Our bench controller sits in an open box, and I'd like you to do the cover. It carries the emergency stop button, so it will be hit: allow for 100 N straight down on the button.

Datum is the centre of the box's rim. The box is 130 mm long (x) and 86 mm wide, with 3 mm corner radii and 1.5 mm walls. In each corner is a post that reaches 6.5 mm in from both outer faces, its inner corner rounded by 3 mm, with a pilot hole for a 2.9 mm screw, at (±61.75, ±39.75).

The button goes at (42, 0). It has a 22 mm threaded neck, a 29.5 mm collar on top, and a 29 mm ring nut below. Its contact blocks hang under the cover and reach from x = 27 to 57. Elsewhere, wiring leaves 12 mm of free depth under the rim, but only 5 mm where x is below 14.

The cover comes off with the button attached. Ten a year.

The blow on the button governs this lid. It is printed in PA12 powder, which allows a rib and a lip on one plate without a mould.

The plate is 2.4 mm thick, with a 22.3 mm hole for the button. A rib beside the button, 2.4 mm wide and 10 mm deep, stiffens it across the box and leads the blow toward the long walls. It stands at x = 22, about 4 mm clear of the contact blocks. If the rib and a 24 mm strip of plate took all of the 100 N over the 83 mm between the walls, 100 x 83 / 4 = 2,075 N mm would give 22 MPa at the rib's lower edge.

A lip 1.2 mm wide and 2 mm deep follows the inside of the box and steps round its corner posts, with 0.25 mm of play. It locates the lid, so the four screw holes can be an easy 3.4 mm. The lip's lower edge and the lid's upper rim are chamfered by 0.4 mm.

The model, in CadQuery:

```python
"""Tray lid. Its underside lies on z = 0. A rib carries a blow on the stop button to the long walls."""

import cadquery as cq

LEAD_IN = 0.4
PLAY = 0.25
WALL, CASE_CORNER, POST_D, LIP = 1.5, 3, 6.5, (1.2, 2)  # lip: width and height of the rim that locates a lid
SCREW_HOLE = 3.4
TRAY_L = 130
TRAY_W = 86
LID_T = 2.4
LID_RIB = (22, 2.4, 10)
STOP_AT = (42, 0)
STOP_HOLE = 22.3
TRAY_SCREWS = [(x * (TRAY_L - POST_D) / 2, y * (TRAY_W - POST_D) / 2) for x in (-1, 1) for y in (-1, 1)]


def tray_room(less=0.0):
    """The room between the tray's walls and its corner posts, smaller all round by less, as deep as the lip."""
    posts = (
        cq.Workplane("XY")
        .rarray(TRAY_L, TRAY_W, 2, 2)
        .rect(2 * (POST_D + less), 2 * (POST_D + less))
        .extrude(-LIP[1])
        .edges("|Z")
        .fillet(CASE_CORNER + less)
    )
    return (
        cq.Workplane("XY")
        .rect(TRAY_L - 2 * (WALL + less), TRAY_W - 2 * (WALL + less))
        .extrude(-LIP[1])
        .cut(posts)
    )


lip = tray_room(PLAY).faces("<Z").edges().chamfer(LEAD_IN).cut(tray_room(PLAY + LIP[0]))
rib = (
    cq.Workplane("XY")
    .center(LID_RIB[0], 0)
    .rect(LID_RIB[1], TRAY_W - 2 * (WALL + PLAY + LEAD_IN))
    .extrude(-LID_RIB[2])
)
lid = (
    cq.Workplane("XY")
    .rect(TRAY_L, TRAY_W)
    .extrude(LID_T)
    .edges("|Z")
    .fillet(CASE_CORNER)
    .faces(">Z")
    .edges()
    .chamfer(LEAD_IN)
    .union(lip)
    .union(rib)
    .faces(">Z")
    .workplane(origin=(0, 0, 0))
    .pushPoints([STOP_AT])
    .hole(STOP_HOLE)
    .pushPoints(TRAY_SCREWS)
    .hole(SCREW_HOLE)
)

result = lid
```
